This part takes an M6 x 1 screw (ISO 965, 6H, right hand) behind the 9.5 mm square hole of a cabinet post. It lies loose in a spring-steel cage centred on the hole: two walls 12.1 to 12.9 mm apart inside, end tabs 11.7 mm apart, and 5.2 mm between the cage's floor and the shoulders that it is pulled against. It should float about 0.3 mm each way, and the screw can hold it 0.4 mm off centre, yet it must still reach behind both edges of the hole. The screw's tip is 4.8 mm across. The pull is 2.5 kN and the thread's torque 1.5 N m; nobody can hold the part from behind. Dry indoor use, 5 million a year, fed to the assembly machine without sorting by face.

A square block turns the cage's walls into the spanner. At 11 mm wide it leaves about 0.3 mm to each tab and reaches 0.75 mm behind each edge of the hole, or 0.35 mm when it sits 0.4 mm off centre. Across its 0.7 mm corner radii it measures 15.0 mm, so it cannot spin between walls 12.9 mm apart.

It is 3.7 mm thick, which leaves 1.5 mm of play in the cage's depth and about 2.7 full turns of thread between the countersinks. On half of a 5 mm cylinder that long, 2.5 kN makes 120 MPa of shear, which C10C heading steel carries.

Cold forming from wire suits 5 million a year and asks for rounded corners and edges. The hole is pierced and tapped, and the block is tumbled and zinc plated. Countersinks of 6.8 mm on both faces guide the 4.8 mm tip from up to 1 mm off centre and let the part feed either way up.

CAD program (CadQuery, mm):

```python
"""Nut."""

import cadquery as cq

THREAD_D = 6
NUT_W = 11  # it reaches 0.75 behind each edge of the hole, under the flats of the fitted shoulders
NUT_H = 3.7
NUT_CORNER_R = 0.7
NUT_EDGE_R = 0.2
SINK_D = 6.8
SINK_ANGLE = 120

nut = (
    cq.Workplane("XY")
    .rect(NUT_W, NUT_W)
    .extrude(NUT_H)
    .edges("|Z")
    .fillet(NUT_CORNER_R)
    .faces("|Z")
    .edges()
    .fillet(NUT_EDGE_R)
)
# countersunk on both faces
nut = nut.faces(">Z").workplane(origin=(0, 0, 0)).cskHole(THREAD_D, SINK_D, SINK_ANGLE)
nut = nut.faces("<Z").workplane(origin=(0, 0, 0)).cskHole(THREAD_D, SINK_D, SINK_ANGLE)

result = nut
```
